There is unused space in the bow of our underwater drone, and we need lift there: at least 2 N in sea water. 300 a year.

Datum: the flat front of the pressure body, x forward from it, z up from the keel, centred across.

- Below, a lamp housing 82 across runs forward on an axis at z 82. Above, a camera housing 86 across does so at z 266.
- Up to x 28 the space is 94 wide and reaches from z 105 to 243. Four pegs 4 across, by which the side covers later hook into the front cover, stand into it from both sides at x 17, z 152 and 181; their ends are 93 apart.
- Beyond that it lies inside a front cover: 94 wide and 61 high about z 166.5, closed by the bow's rounded skin, whose inner face is about 53 ahead of the datum on the centre plane.

The piece goes in from the front before the cover, which then traps it. The space floods, and pressure reaches 3.1 MPa. The lift must not fade over repeated dives.

Lift that survives 3.1 MPa needs rigid closed-cell foam. At 320 kg/m³ it crushes at 7 MPa, 2.3 times the load. It is poured in a mould, which gives it a closed skin and the bow's curve without machining.

The block has two steps. The rear one is 92.6 wide and 132 high. Round cut-outs 0.2 larger in radius than the housings let it straddle both, with legs beside each, so they locate it and it needs no fixing. It starts 0.2 ahead of the body and is 26.8 deep. The side covers' pegs set its width: if it started 93.6 wide, it would still be 93.08 wide at their rear edge and touch them, as their ends are 93 apart. Starting at 92.6 leaves about 0.5 at each peg and costs 0.02 N.

The front step is 91.6 wide and 60.8 high, and follows the cover's inside with a gap of 0.25. The cover therefore holds the block without being pushed off its seat.

All sides taper forward by 1°, for the mould. The volume is about 0.4 litres, so it lifts about 0.4 x (1.025 − 0.32) = 0.28 kg, or 2.8 N.

The part in CadQuery (millimetres):

```python
"""Front foam. Here x is 166 more than from the brief's datum: the body's flat front lies at x = BULGE_X. z is the brief's."""

import math
import cadquery as cq

CAMERA_Z = 266
LAMP_Z = 82
HALF_BEAM = 66
WALL = 3
DRAFT = 1
RIBS = [  # the hull's front, from the top down
    (252, 218, 182, 257, 30, 67, 49),
    (228, 211, 188, 247, 25, 57, 46), (222, 211, 191, 232, 30, 60, 48), (223, 197, 191, 206, 34, 58, 49), (222, 164, 191, 172, 35, 51, 51),
    (225, 129, 191, 134, 33, 46, 55), (224, 95, 188, 102, 31, 46, 61), (222, 59, 175, 76, 32, 53, 65),
]
PANEL_W, PANEL_Z, PANEL_H, PANEL_R = 50, 166.5, 67, 15  # front cover
BULGE_X = 166
CANISTER_R = 43
BARREL_R = 41
Y = cq.Vector(0, 1, 0)


def tan(degrees):
    return math.tan(math.radians(degrees))


def rib_net(inset):
    """Four control points for each rib but the first and last, moved in by inset."""
    net = []
    for px, pz, qx, qz, straight, full, shoulder in RIBS:
        p, q = cq.Vector(px, 0, pz), cq.Vector(qx, 0, qz)
        net.append([
            p,
            p + (q - p).normalized() * (straight * tan(2)) - Y * straight,
            q + (p - q) * (full / 100) - Y * shoulder,
            q - Y * HALF_BEAM,
        ])
    moved = []
    for before, rib, after in zip(net, net[1:], net[2:]):
        row = []
        for k, point in enumerate(rib):
            run = (after[k] - point).normalized() + (point - before[k]).normalized()
            legs = [Y * -1] + [b - a for a, b in zip(rib, rib[1:])]
            inward = [run.cross(leg).normalized() for leg in legs] + [Y]
            a, b = inward[k], inward[k + 1 if k else 0]
            row.append(point + (a + b) * (inset / (1 + a.dot(b))))
        moved.append(row)
    return moved


def hull_front(inset, steps=8, across=24):
    """The starboard half of the hull's front as a face, inset under the skin."""
    net = rib_net(inset)
    spans = len(net) - 3
    grid = []
    for i in range(spans * steps + 1):
        span = min(i // steps, spans - 1)
        t = i / steps - span
        # uniform cubic B-spline from rib to rib, Bezier along each rib
        weights = [(1 - t) ** 3 / 6, (3 * t**3 - 6 * t**2 + 4) / 6, (-3 * t**3 + 3 * t**2 + 3 * t + 1) / 6, t**3 / 6]
        rib = [
            sum((row[k] * w for row, w in zip(net[span:span + 4], weights)), cq.Vector(0, 0, 0))
            for k in range(4)
        ]
        grid.append(cq.Edge.makeBezier(rib).positions([j / across for j in range(across + 1)]))
    return cq.Face.makeSplineApprox(grid, tol=1e-3, minDeg=3, maxDeg=8)


FOAM_STEP_X = 193

x0, half = BULGE_X + 0.2, PANEL_W - WALL - 0.2
depth = FOAM_STEP_X - x0

base = (
    cq.Workplane("YZ", origin=(x0, 0, (LAMP_Z + CAMERA_Z) / 2))
    .placeSketch(cq.Sketch().rect(2 * half - 1, 132).vertices().fillet(8))  # clears the side covers' pegs
    .extrude(depth, taper=DRAFT)
)
for z, r in ((LAMP_Z, BARREL_R + 0.2), (CAMERA_Z, CANISTER_R + 0.2)):
    base = base.cut(cq.Workplane("YZ", origin=(x0, 0, z)).circle(r).extrude(depth, taper=-DRAFT))

# the step's front follows the inside of the hull
inside = cq.Solid.extrudeLinear(hull_front(WALL + 0.25), cq.Vector(-60, 0, 0))
step = (
    cq.Workplane("YZ", origin=(FOAM_STEP_X, 0, PANEL_Z))
    .placeSketch(
        cq.Sketch().rect(2 * half - 2, PANEL_H - 2 * WALL - 0.2).vertices().fillet(PANEL_R - WALL)
    )
    .extrude(35, taper=DRAFT)
    .intersect(cq.Workplane(obj=inside))
)
step = step.union(step.mirror("XZ"))

result = base.union(step)
```
